A prosthetic finger hinges on this part, which is fixed in the palm. Origin on the hinge: x to the fingertip, y to the gripping side, z across.

- Palm: a pocket 10.7 wide, from x = -13 to -7 and y = -5.8 to 4.15. Above it, a slot 6.3 wide is clear to y = 10.8. A hole for a 2.2 mm tapping screw comes from the back at x = -10.2, z = 2.2.
- Finger: a fork 11 wide, clear to radius 6.1, that holds a 2.5 mm hinge pin. It swings 0 to 90°; opening stops on its step at x = 6.2, below y = -2.
- Tendon roller: 6 across, 2.2 wide, on a 2 x 6 pin at (-10.5, 7.5).
- A 1 mm steel link at z = 2.2 turns on a 3 x 6 pin at (3.18, -3.18).
- Return spring: bore 8.4, z = -5.15 to -1.3; one leg rests along y = -4.5 toward the palm.
- Tendon: 0.7 thick. It comes from the palm nearly along x, passes the roller on the hinge's side, 2.75 from its centre, and ends in the finger at (13, 3.7) when open. Pull 97 N, 180 N at overload.
- 240 a year.

Five neighbours meet within 20 mm, so the knuckle is one sintered PA12 piece with its pin holes reamed afterwards.

A tongue 10.4 mm wide fits both fork and pocket. Its shank runs straight back into the palm, where the screw bites along nearly its full height. The front ends in a flat at x = 6.2, which stops the finger when open.

Two ears carry the roller's pin on both sides. With the finger fully bent, the tendon turns by about 57°, so 97 N of pull loads the pin with 93 N, or 13 MPa on 7 mm² of nylon. Overload brings 25 MPa.

The link runs in a 1.3 mm slot, so its pin is held on both sides too. The spring sits in a recess on the other flank, round a 7.6 mm hub. The hinge bore is 2.6 mm, free on the pin that the fork grips. A groove over the tongue lets the tendon pass close to the hinge.

The model, in CadQuery:

```python
"""Knuckle."""

import math

import cadquery as cq

RUN = 0.3  # the roller's play in its slot, both sides together
PRESS = 0.05  # by which a hole in nylon is reamed under its pin
LEAD_IN = 0.4
LAND = 0.8  # the thinnest wall or edge in sintered nylon
SMALL_PILOT = 1.7
LINK_H = 13
TONGUE_W = 10.4
TONGUE_R = 5.8
STOP_X = 6.2
SHANK_L, SHANK_Y, ROOT_X = 13, 4, 7  # the knuckle's shank in the palm
KNUCKLE_SCREW = (-10.2, -9.5, 2.2)  # under its head
PIVOT_D = 2.5
PIVOT_PLAY = 0.1
PIN_D = 2
ROLLER_PIN_L = 6
CRANK_R = 4.5
CRANK_ANGLE = 45
CRANK_PIN_D = 3
PIVOT_FREE = PIVOT_D + PIVOT_PLAY
PIN_TIGHT = PIN_D - PRESS
CRANK_TIGHT = CRANK_PIN_D - PRESS
COUPLER_Z = 2.2
COUPLER_SLOT = 1.3
COIL_WIRE = 0.6
COIL_R = 4.5
COIL_LEGS = (8.5, 6)
COIL_HUB = 7.6
COIL_SEAT = -1.2
TENDON_GROOVE = 1.4
TENDON_GROOVE_Y = 3.6
ROLLER_AT = (-10.5, 7.5)
ROLLER_W = 2.2
ROLLER_EAR = 2.5


def block(x0, x1, y0, y1, z0, z1):
    return cq.Workplane("XY").box(x1 - x0, y1 - y0, z1 - z0, centered=False).translate((x0, y0, z0))


def post(x, y, diameter, start, end):
    """A cylinder along Z."""
    return cq.Workplane("XY", origin=(x, y, start)).circle(diameter / 2).extrude(end - start)


CRANK_X = CRANK_R * math.cos(math.radians(CRANK_ANGLE))
CRANK_Y = CRANK_R * math.sin(math.radians(CRANK_ANGLE))  # the link's pin lies at the mirrored place, at -Y
COIL_FLOOR = -COIL_R - COIL_WIRE / 2
ROLLER_SLOT = ROLLER_W + RUN

half = TONGUE_W / 2

# shank, and the stop against opening
knuckle = (
    cq.Workplane("XY")
    .polyline([(-SHANK_L, -TONGUE_R), (STOP_X, -TONGUE_R), (STOP_X, 0), (0, SHANK_Y), (-SHANK_L, SHANK_Y)])
    .close()
    .extrude(half, both=True)
    .union(post(0, 0, 2 * (TONGUE_R - 0.1), -half, half))
)

# ears for the tendon's roller
ears = (
    cq.Workplane("XY")
    .center(ROLLER_AT[0], ROLLER_AT[1] - ROLLER_EAR)
    .slot2D(4 * ROLLER_EAR, 2 * ROLLER_EAR, 90)
    .extrude(ROLLER_PIN_L / 2, both=True)
)
knuckle = knuckle.union(ears)
knuckle = knuckle.faces("<X").edges().filter(lambda edge: edge.Center().y < 0).chamfer(LEAD_IN)

screw = (
    cq.Workplane("XZ", origin=KNUCKLE_SCREW)
    .circle(SMALL_PILOT / 2)
    .extrude(-(SHANK_Y - KNUCKLE_SCREW[1]))
)

knuckle = (
    knuckle
    .cut(block(-COIL_LEGS[1] - 0.5, 8, COIL_FLOOR, 8, -half, COIL_SEAT))  # the spring's seat
    .union(post(0, 0, COIL_HUB, -half, COIL_SEAT))
    .cut(block(0, 8, -8, 8, COUPLER_Z - COUPLER_SLOT / 2, COUPLER_Z + COUPLER_SLOT / 2))
    .cut(block(-TONGUE_R, TONGUE_R, TENDON_GROOVE_Y, 8, max(-TENDON_GROOVE / 2, COIL_SEAT + LAND), TENDON_GROOVE / 2))
    .cut(post(0, 0, PIVOT_FREE, -half, half))
    .cut(post(CRANK_X, -CRANK_Y, CRANK_TIGHT, -half, half))
    .cut(block(-SHANK_L, -ROOT_X, SHANK_Y, LINK_H, -ROLLER_SLOT / 2, ROLLER_SLOT / 2))
    .cut(post(*ROLLER_AT, PIN_TIGHT, -half, half))
    .cut(screw)
)

result = knuckle
```
